The upper tube of a telescoping mast is held by M10 screws that come from outside, through a 4 mm sleeve and the tube's own 6 mm wall, and reach 20 mm from under their heads. This part gives them their threads inside the tube: twelve positions in a row at 50 mm pitch, behind 11 mm holes, with 23 mm of flat wall between the row and the nearer inside corner. Each screw may be pulled with 3.5 kN besides its tightening, nothing may stand out from the tube's outer face, which slides in the sleeve, and two rows per mast make 240 parts a year.

A thread cut in the 6 mm wall would have only four turns, and nobody can hold loose nuts deep inside a mast tube. One tapped bar serves the whole row.

I saw it from 30 × 10 mm flat bar in S235, which welds well to the tube. The screws have 10 mm left after both walls, so a 10 mm bar uses all of it and gives between six and seven turns. At 30 mm wide it reaches 15 mm to each side of the row and stays on the flat, clear of the corner. The length is 590 mm: eleven pitches of 50, and 20 mm beyond each end thread.

It is plug-welded through the tube's wall between the threads, and the welds are dressed flush so that the tube still slides. The bar itself needs only sawing, drilling and tapping.

CAD program (CadQuery, mm):

```python
"""Column nut bar. Lies inside the upper tube, and is plug-welded through its wall."""

import cadquery as cq

COLUMN_RISE, COLUMN_STEP = 500, 50  # the upper tube is set higher on site by its two rows of holes
SLEEVE_SCREW_Z = (1040, 1040 + COLUMN_STEP)
COLUMN_HOLE_Z = range(SLEEVE_SCREW_Z[0] - COLUMN_RISE, SLEEVE_SCREW_Z[1] + 1, COLUMN_STEP)
NUT_BAR_Z = 520
NUT_BAR_LENGTH = 590
NUT_BAR, PAD_T = 30, 10  # the bar's width and thickness

result = (
    cq.Workplane("XY")
    .box(NUT_BAR_LENGTH, NUT_BAR, PAD_T, centered=(False, True, False))
    .faces(">Z")
    .workplane(origin=(0, 0, PAD_T))
    .pushPoints([(z - NUT_BAR_Z, 0) for z in COLUMN_HOLE_Z])
    .hole(10)
)
```
